- Front face of a rack switch, 440 x 44 mm, welded to the base and screening radio noise.
- Datum: centre of the case's underside; x across, y forward, z up; foremost face y 110.
- Port bodies stand on z 7.6, mouths at y 109.9, the USB's at 109.3 (centre x, width, height): jacks 3.7, 338.8, 25.4; console 184.6, 16, 13.6; USB 199, 7.5, 2.5; uplinks -187.1, 29.2, 25.4.
- Earthing springs on jacks, console and uplinks stand 0.7 proud, crowns at y 109.0. They want 0.2 of squeeze on a bare edge.
- Light-pipe noses, 1.8 across, tips at y 109.5. At z 35.8: three rows of 16 at 7 pitch, centred on x 116.8, 3.7, -109.4. At x 208: z 10.3, 15.4. At x -206: z 10.3, 15.4, 20.5, 25.6.
- Base's tongue lies at z 1 from y 97 to 107; its ears' dimples touch x ±219 at y 102. A ledge is welded under the top edge at z 43. The cover's tongue slides in between ledge and top flange, and earths the cover through six bare dimples that touch the flange's underside at z 43, y 103.
- 30,000 a year.

So much of this face is window that the strip above the jacks is only 10.5 mm high. Flanges 13 mm deep on all four sides stiffen it and give the base and the ledge something to be welded to.

It is 1.0 mm galvanised steel: a notched blank, then a press die that sinks the field, wipes the flanges and pierces the openings. Corner seams stay open, so nothing has to be drawn there. Powder follows welding, with the window edges and the underside of the top flange masked.

The field is sunk 0.5 mm with sloping sides. Its sheet then runs from y 108.5 to 109.5, which centres the edge on the spring crowns at 109.0 and sets the light noses flush.

Each window is 0.5 mm larger than its ports all round, so springs 0.7 mm proud are squeezed by 0.2. The light holes are 2.5 mm, which gives the noses at least 0.35 mm all round and leaves 1.05 mm of metal above the jack window.

The model, in CadQuery:

```python
"""Front panel."""

import cadquery as cq

WIDTH, DEPTH, HEIGHT = 440, 220, 44
SHEET = 1
BEND_R = 1
SEAM = 0.2
CORNER = SHEET + BEND_R
SIDE = WIDTH / 2
FRONT = DEPTH / 2
MID = HEIGHT / 2
RETURN = 13  # depth of the panel's flanges
FIELD, FIELD_DEPTH, FIELD_R, WINDOW_PLAY, PORT_R = (424, 36.4), 0.5, 1, 0.5, 0.5
BOARD_Z = 6
BOARD_T = 1.6
DECK = BOARD_Z + BOARD_T
PORT_PITCH = 14
COLUMNS = 8
BLOCK, BLOCK_GAP, CONSOLE = (112.6, 32, 25.4), 0.5, (16, 16, 13.6)  # bodies: width, depth, height
BLOCK_X = [3.7 + k * (BLOCK[0] + BLOCK_GAP) for k in (1, 0, -1)]
COLUMN_X = [(k - (COLUMNS - 1) / 2) * PORT_PITCH for k in range(COLUMNS)]
CONSOLE_X = 184.6
USB_X = 199
USB = (7.5, 5.6, 2.5)
CAGES_X, FOIL = -187.1, 0.3
SFP_W = 14
CAGE_H = 25.4
CAGES_W = 2 * (SFP_W + 2 * FOIL)
LED_Z = 35.8
LED_HOLE = 2.5
LED_X = [x + s * PORT_PITCH / 4 for x in COLUMN_X for s in (-1, 1)]
LEVEL_Z = 10.3
LEVEL_RISE = 5.1
STATUS, UPLINK = (208, 2), (-206, 4)  # x, levels


def across(y):
    """Sketch plane at y: x to the right, z up; it extrudes toward the rear."""
    return cq.Workplane("XZ", origin=(0, y, 0))


PORT_FACES = [(BLOCK_X[1], BLOCK_X[0] - BLOCK_X[2] + BLOCK[0], BLOCK[2]), (CONSOLE_X, CONSOLE[0], CONSOLE[2]), (USB_X, USB[0], USB[2]),
              (CAGES_X, CAGES_W, CAGE_H)]
WINDOWS = [(x, DECK + h / 2, w + 2 * WINDOW_PLAY, h + 2 * WINDOW_PLAY) for x, w, h in PORT_FACES]
LED_HOLES = [(x + dx, LED_Z) for x in BLOCK_X for dx in LED_X] + [(x, LEVEL_Z + k * LEVEL_RISE) for x, n in (STATUS, UPLINK) for k in range(n)]


def panel_skin(inset):
    """All that lies within a skin inset under the front panel's outer face."""
    pan = (
        cq.Workplane("XY", origin=(0, FRONT - inset - RETURN, inset))
        .box(WIDTH - 2 * inset, RETURN, HEIGHT - 2 * inset, centered=(True, False, False))
        .faces(">Y").edges().fillet(CORNER - inset)
    )
    outline = (
        cq.Sketch()
        .rect(FIELD[0] + 2 * FIELD_DEPTH, FIELD[1] + 2 * FIELD_DEPTH)
        .vertices().fillet(FIELD_R + FIELD_DEPTH)
    )
    # sunk field
    field = across(FRONT - inset).center(0, MID).placeSketch(outline).extrude(FIELD_DEPTH, taper=45)
    return pan.cut(field)


panel = panel_skin(0).cut(panel_skin(SHEET))

# seams between the flanges
panel = panel.cut(
    cq.Workplane("XY")
    .pushPoints([(s * SIDE, FRONT, z) for s in (-1, 1) for z in (0, HEIGHT)])
    .box(2 * (SHEET + SEAM), 2 * RETURN, 2 * (SHEET + SEAM))
)

for x, z, w, h in WINDOWS:
    panel = panel.cut(across(FRONT).center(x, z).rect(w, h).extrude(CORNER).edges("|Y").fillet(PORT_R))

panel = panel.cut(across(FRONT).pushPoints(LED_HOLES).circle(LED_HOLE / 2).extrude(CORNER))

result = panel
```
